The power socket of a motor cannot sink into the housing, because the stator lies right below. Design the hollow stand that carries it.

Datum: the socket's centre on the housing's flat top, x toward the shaft, z up. The socket has a flange 39 square, a tail 27 across and 5 deep, and solder cups 4 deeper. Four M3 screws at ±15.5, ±15.5 go through socket and stand into the housing.

Inside are: a lead hole 14 across at x = −9; an earth screw at x = 19.5, y = 6.5, its head 7 across and 7.5 high; and one slack turn of a 2.3 mm earth lead. Gaskets 1.5 thick lie above and below and want 20 % squeeze. The lower one has four 3 mm pegs at ±10.8, ±14.8 that should locate the stand.

Earth must pass from socket to housing. Height limit 35 mm; IP65, 110 °C, 5,000 a year.

This is a thin-walled box with cored rooms, so it is die-cast in A380, with both gasket seats milled.

The top is 39.6 square, just over the socket's flange. The earth screw lies outside that square's inner room, so the front wall slopes by 23°. The foot then reaches x = 30.8, and the wall clears the screw's head by 1.4 mm. At 26 mm high, the stand leaves room under the solder cups for the earth lead's slack turn.

The room is a cross in plan. It leaves a solid post in each corner for the long screws, and its inner corners fit round the gasket's pegs with about 0.2 of play.

Each seat is milled 1.2 deep between two side rails. The screws clamp metal to metal on the rails, so the 1.5 mm gaskets are squeezed by 20 % however hard the screws are pulled. The bare rails carry the earth. The roof under the socket is 3 mm thick, with a 28 mm hole for the tail.

The part in CadQuery (millimetres):

```python
"""Pedestal."""

import math
import cadquery as cq

FRAME = 130
DRAFT_OUT = 1.5
STOCK = 0.6  # on faces that are machined
CAST_R = 1.2
WALL = 3
THREAD = {3: (0.5, 2.5, 3.4), 4: (0.7, 3.3, 4.5), 5: (0.8, 4.2, 5.5), 6: (1, 5, 6.6)}
WELL_HALF, WELL_POST = 16, 12.4
SOCKET_SQUARE = 39
SOCKET_PITCH = 31
SOCKET_HOLE = 28
GASKET_SET = 1.2
RAIL_W = 1.2
SOCKET_BED = SOCKET_SQUARE / 2 - RAIL_W  # from the middle to a rail
PEDESTAL_H, PEDESTAL_SLOPE, PEDESTAL_R = 26, 23, 3
PEDESTAL_TOP = 39.6


def lean(height, degrees):
    return abs(height) * math.tan(math.radians(degrees))


def both_sides(corners):
    """Corners on one side of the x axis, and back along the other."""
    return [*corners, *[(x, -y) for x, y in corners[::-1]]]


def outline(corners, radius, z):
    """A sketch at height z from corners (x, y), all of them rounded."""
    sketch = cq.Sketch().polygon([*corners, corners[0]]).vertices().fillet(radius).reset()
    return sketch.moved(cq.Location(cq.Vector(0, 0, z)))


SOCKET_HOLES = [(x * SOCKET_PITCH / 2, y * SOCKET_PITCH / 2) for x, y in ((1, 1), (-1, 1), (-1, -1), (1, -1))]


def well_outline(half, post, front, z):
    """The room under a socket: a cross, which leaves a post in each corner for the screws."""
    side = [(front, post), (post, post), (post, half), (-post, half), (-post, post), (-half, post)]
    return outline(both_sides(side), CAST_R, z)


FOOT_SIDE = PEDESTAL_TOP / 2 + lean(PEDESTAL_H, DRAFT_OUT)
FOOT_FRONT = PEDESTAL_TOP / 2 + lean(PEDESTAL_H, PEDESTAL_SLOPE)
FOOT_BED = FOOT_SIDE - RAIL_W
ROOF_Z = PEDESTAL_H - GASKET_SET - WALL


def pedestal_outline(z):
    down = PEDESTAL_H - z
    side = PEDESTAL_TOP / 2 + math.tan(math.radians(DRAFT_OUT)) * down
    front = PEDESTAL_TOP / 2 + math.tan(math.radians(PEDESTAL_SLOPE)) * down
    return outline(both_sides([(front, side), (-side, side)]), PEDESTAL_R, z)


def pedestal_casting():
    grow, front = lean(ROOF_Z + STOCK, DRAFT_OUT), FOOT_FRONT - WALL / math.cos(math.radians(PEDESTAL_SLOPE))
    room = (
        cq.Workplane("XY")
        .placeSketch(
            well_outline(WELL_HALF + grow, WELL_POST + grow - 0.4, front + lean(STOCK, PEDESTAL_SLOPE), -STOCK),
            well_outline(WELL_HALF, WELL_POST - 0.4, front - lean(ROOF_Z, PEDESTAL_SLOPE), ROOF_Z),
        )
        .loft(ruled=True)
        .faces(">Z")
        .edges()
        .fillet(0.8)
    )
    opening = (
        cq.Workplane("XZ")
        .polyline([
            (0, PEDESTAL_H + STOCK),
            (SOCKET_HOLE / 2 + lean(WALL + STOCK, 5), PEDESTAL_H + STOCK),
            (SOCKET_HOLE / 2, ROOF_Z),
            (0, ROOF_Z),
        ])
        .close()
        .revolve(360, (0, 0, 0), (0, 1, 0))
    )
    return (
        cq.Workplane("XY")
        .placeSketch(pedestal_outline(-STOCK), pedestal_outline(PEDESTAL_H + STOCK))
        .loft(ruled=True)
        .cut(room)
        .cut(opening)
    )


pedestal = pedestal_casting().intersect(
    cq.Workplane("XY").box(FRAME, FRAME, PEDESTAL_H, centered=(True, True, False))
)
for z, bed in ((0, FOOT_BED), (PEDESTAL_H, SOCKET_BED)):
    pedestal = pedestal.cut(cq.Workplane("XY", origin=(0, 0, z)).box(FRAME, 2 * bed, 2 * GASKET_SET))

screw_holes = cq.Workplane("XY").pushPoints(SOCKET_HOLES).circle(THREAD[3][2] / 2).extrude(PEDESTAL_H)

result = pedestal.cut(screw_holes)
```
